This flat deck holds the arms, legs, battery box and load of a six-rotor cargo drone outdoors; 150 a year. From its centre, x along the first arm, it meets: every 60°, arm sockets with M4 threads 234 and 260 out along the arm, 18 off its line, and M4 clamp bolts at 181, 24.5 off; legs at (±98, ±100), each with three M4 on a 20 circle, one pointing outward 11° off x; M4 at (±45, ±160), (±170, ±50), (±135, −118), (±147, −123); M5 at (±45, ±18); M3 at (±69, ±40) and, every 60° from 30°, at radius 117; cable bushings of 50 at the centre and 10 at (±128, −140); a 12 square switch at (140, 116). A six-pointed cover, its points 58 wide at radius 272, bounds it; each arm pushes or pulls up to 4.2 kN in its plane.

Everything here is outline and holes, so I cut it by laser from 6061-T6 sheet and anodise it. No tool is needed for 150 a year, and a moved hole costs nothing.

Thickness is 3 mm. At the outer socket screws the arm's point is 58 mm wide, less two 4.5 mm holes, so 4.2 kN over 49 x 3 mm gives 29 MPa, far below yield. The legs' bending on landing is the harder load, and it falls on small screw patterns. I would watch those in a drop test.

The outline follows the cover's star, drawn in by 4 mm with rounded corners, so that the cover slips over it. Screws get clearance holes: 3.4, 4.5 and 5.5 mm. The twelve clamp bolts need nuts that stay put while the bolts are driven from above, so their holes are 5.4 mm for pressed-in nuts. These are drilled after cutting, because a press fit wants a rounder hole than the laser leaves.

The model, in FreeCAD:

```python
"""Lower plate."""

import math
import FreeCAD as App
import Part
from FreeCAD import Vector

Z = Vector(0, 0, 1)
SIDES = (1, -1)
CORNERS = [(1, 1), (-1, 1), (-1, -1), (1, -1)]
CLEAR = {3: 3.4, 4: 4.5, 5: 5.5, 6: 6.5, 8: 8.5, 10: 10.5}
ARMS = 6
PLATE_T = 3
PLATE_INSET = 4
ROOT_X = 226
ROOT_SCREWS = [(x, s * 18) for x in (8, 34) for s in SIDES]
CLAMP_X = 181
CLAMP_BOLT = 24.5
LOBE_TIP, LOBE_HALF = 272, 29
LOBE_ROOT = (199, 56)
SHOULDER = [(220, 47), (220, 98), (168, 103)]
CANOPY_CORNER = 7
CLINCH_HOLE = 5.4
LEG_TOP, LEG_LEAN, LEG_SWING = (98, 100), 23.5, 11
LEG_SCREWS = [(10, 0), (-5, 8.7), (-5, -8.7)]
LEG_OUT = math.sin(math.radians(LEG_LEAN)) * math.cos(math.radians(LEG_SWING))  # sideways, for each mm of leg
LEG_AHEAD = math.sin(math.radians(LEG_LEAN)) * math.sin(math.radians(LEG_SWING))
LEAD_WELL = 50
GROMMET_HOLE = 10
HANGERS = [(sx * x, sy * y) for x, y in ((45, 160), (170, 50)) for sx, sy in CORNERS]
CARGO_POSTS = [(sx * 45, sy * 18) for sx, sy in CORNERS]
TRAY_POSTS, PDB_RIM_SCREW = [(sx * 69, sy * 40) for sx, sy in CORNERS], (101, 58.5)
SWITCH_AT = (140, 116)
SWITCH_W = 12
BRACKET_AT, BRACKET_TURN = (135, -118), -24
BRACKET_SCREWS = (0, 13)
COAX_HOLE = (128, -140)


def turn(point, angle):
    p = App.Rotation(Z, angle).multVec(Vector(*point))
    return (p.x, p.y)


def cut_circles(shape, points, d):
    """Round holes through the plate."""
    return shape.cut([Part.makeCylinder(d / 2, PLATE_T + 2, Vector(*p) - Z) for p in points])


COAX_WAYS = [(s * COAX_HOLE[0], COAX_HOLE[1]) for s in SIDES]


def star(inset=0.0):
    """Corners of the body's outline, counter-clockwise, drawn in by inset."""
    lobe = [(LOBE_ROOT[0], -LOBE_ROOT[1]), (LOBE_TIP, -LOBE_HALF), (LOBE_TIP, LOBE_HALF), LOBE_ROOT]
    quarter = [(LOBE_TIP, LOBE_HALF), *SHOULDER, *(turn(p, 60) for p in lobe)]
    half = quarter + [(-x, y) for x, y in reversed(quarter)]
    points = [Vector(*p) for p in half + [(-x, -y) for x, y in half]]
    normals = [Z.cross(b - a).normalize() for a, b in zip(points, points[1:] + points[:1])]
    return [p + (m + n) * (inset / (1 + m.dot(n))) for p, m, n in zip(points, normals[-1:] + normals, normals)]


def rounded_star(inset):
    """The outline drawn in by inset, its corners staying concentric."""
    points, bends = star(inset), []
    for p, a, b in zip(points, points[-1:] + points, points[1:] + points[:1]):
        u, v = (p - a).normalize(), (b - p).normalize()
        r = CANOPY_CORNER - inset if u.cross(v).z > 0 else CANOPY_CORNER + inset
        half_bend = u.getAngle(v) / 2
        back = r * math.tan(half_bend)
        middle = p + (v - u).normalize() * (r / math.cos(half_bend) - r)
        bends.append((p - u * back, middle, p + v * back))
    edges = []
    for bend, after in zip(bends, bends[1:] + bends[:1]):
        edges.append(Part.Arc(*bend).toShape())
        edges.append(Part.LineSegment(bend[2], after[0]).toShape())
    return Part.Face(Part.Wire(edges))


def round_arms(points):
    return [turn(p, 60 * k) for k in range(ARMS) for p in points]


def leg_heading(sx, sy):
    return math.degrees(math.atan2(sy * LEG_AHEAD, sx * LEG_OUT))


LEG_TOPS = [
    App.Placement(Vector(sx * LEG_TOP[0], sy * LEG_TOP[1], 0), App.Rotation(Z, leg_heading(sx, sy)))
    for sx, sy in CORNERS
]
BRACKET_PLACES = [
    App.Placement(Vector(s * BRACKET_AT[0], BRACKET_AT[1], 0), App.Rotation(Z, 90 - s * (90 - BRACKET_TURN)))
    for s in SIDES
]
CLAMP_BOLTS = round_arms([(CLAMP_X, s * CLAMP_BOLT) for s in SIDES])
PDB_SCREWS = TRAY_POSTS + round_arms([PDB_RIM_SCREW])

plate = rounded_star(PLATE_INSET).extrude(Vector(0, 0, PLATE_T))
plate = cut_circles(plate, round_arms([(ROOT_X + x, y) for x, y in ROOT_SCREWS]), CLEAR[4])
plate = cut_circles(plate, [top.multVec(Vector(*p)) for top in LEG_TOPS for p in LEG_SCREWS], CLEAR[4])
plate = cut_circles(plate, [place.multVec(Vector(x, 0, 0)) for place in BRACKET_PLACES for x in BRACKET_SCREWS], CLEAR[4])
plate = cut_circles(plate, PDB_SCREWS, CLEAR[3])
plate = cut_circles(plate, HANGERS, CLEAR[4])
plate = cut_circles(plate, CARGO_POSTS, CLEAR[5])
plate = cut_circles(plate, COAX_WAYS, GROMMET_HOLE)
plate = cut_circles(plate, [(0, 0)], LEAD_WELL)
switch = SWITCH_W + 0.2
plate = plate.cut(
    Part.makeBox(switch, switch, PLATE_T + 2, Vector(SWITCH_AT[0] - switch / 2, SWITCH_AT[1] - switch / 2, -1))
)
plate = cut_circles(plate, CLAMP_BOLTS, CLINCH_HOLE)

result = plate
Part.show(result)
```
